A cup gripper on an angle bracket has to go onto a robot's standard tool face, and this piece joins the two. The tool face is the datum: a 63 mm disc with a 31.5 mm recess 6 mm deep, four M6 threads on a 50 mm circle, and a 6 mm pin standing 6 mm proud on that circle, 45° from the threads.

The bracket's flat foot, 50 × 38 mm, lies 12 mm out from the face. Its two M5 screws sit 10 mm either side of the axis, in line with the pin, and its two 3 mm locating pins 8 mm either side, square to that line. The foot's long edges run along the line of the screws, 14 mm from it on one side and 24 mm on the other. Gripper and full cup weigh about 1 kg. A bump of 140 N on the cup, 170 mm from the face, adds 24 Nm of bending. We make 400 a year for a damp coffee kiosk.

Two bolt patterns have to meet in 12 mm without their screws getting in each other's way. A turned disc of 6061-T6 does it, which bears the damp and is light at the arm's far end.

A 4 mm spigot, 0.03 mm under the recess, centres it, and the 6 mm pin passes a reamed hole to set the angle. The four M6 heads sink 7 mm and leave 5 mm under them, so the bracket's foot lies flat over them. Those 11 mm counterbores reach out to 30.5 mm radius. At the tool face's own 63 mm diameter only 1 mm would remain outside them, so the disc is Ø68 and keeps 3.5 mm.

The bracket's M5 threads run right through the disc and the spigot. Tipping over the foot's nearer edge, 14 mm from the screws, 24 Nm pulls each with about 0.9 kN. The 3 mm pins are pressed 5 mm deep here and slip into the bracket.

CAD program (FreeCAD, mm):

```python
"""Gripper adapter."""

import math

import FreeCAD as App
import Part
from FreeCAD import Vector

SLIP = 0.03
LEAD = 0.5  # lead-in chamfer
CLEAR = {2: 2.4, 2.5: 2.9, 3: 3.4, 4: 4.5, 5: 5.5, 6: 6.6, 8: 9}
COUNTERBORE = {2.5: 5, 3: 6, 4: 8, 5: 9.5, 6: 11, 8: 16}
DOWEL_D = 3
DOWEL_L = 10
PIN_SEAT = DOWEL_L / 2


def polar(r, angle):
    return r * math.cos(math.radians(angle)), r * math.sin(math.radians(angle))


TOOL_PCD = 50
TOOL_RECESS_D = 31.5
TOOL_PIN_D = 6
ADAPTER_D, ADAPTER_T, ADAPTER_SPIGOT, ADAPTER_SEAT = 68, 12, 4, 5
BRACKET_SCREWS = ((10, 0), (-10, 0))
BRACKET_PINS = ((0, 8), (0, -8))
THROUGH = ADAPTER_T + ADAPTER_SPIGOT + 1


def circle_of(pcd, count):
    """Points of a bolt circle; they straddle the x axis."""
    return [polar(pcd / 2, 180 / count + 360 * k / count) for k in range(count)]


def holes(points, d, depth=THROUGH):
    """Cylinders going down from the top face."""
    return [Part.makeCylinder(d / 2, depth, Vector(x, y, ADAPTER_T), Vector(0, 0, -1)) for x, y in points]


flange = Part.makeCylinder(ADAPTER_D / 2, ADAPTER_T)
flange = flange.makeChamfer(LEAD, [e for e in flange.Edges if isinstance(e.Curve, Part.Circle)])

spigot = Part.makeCylinder((TOOL_RECESS_D - SLIP) / 2, ADAPTER_SPIGOT, Vector(0, 0, -ADAPTER_SPIGOT))
spigot = spigot.makeChamfer(
    LEAD,
    [e for e in spigot.Edges if isinstance(e.Curve, Part.Circle) and e.CenterOfMass.z < -ADAPTER_SPIGOT / 2],
)

adapter = flange.fuse(spigot).removeSplitter()

tool_screws = circle_of(TOOL_PCD, 4)
adapter = adapter.cut(holes(tool_screws, CLEAR[6]))
adapter = adapter.cut(holes(tool_screws, COUNTERBORE[6], ADAPTER_T - ADAPTER_SEAT))
for points, d, depth in (
    ([(TOOL_PCD / 2, 0)], TOOL_PIN_D + SLIP, THROUGH),
    (BRACKET_SCREWS, 5, THROUGH),
    (BRACKET_PINS, DOWEL_D, PIN_SEAT),
):
    adapter = adapter.cut(holes(points, d, depth))

result = adapter
Part.show(result)
```
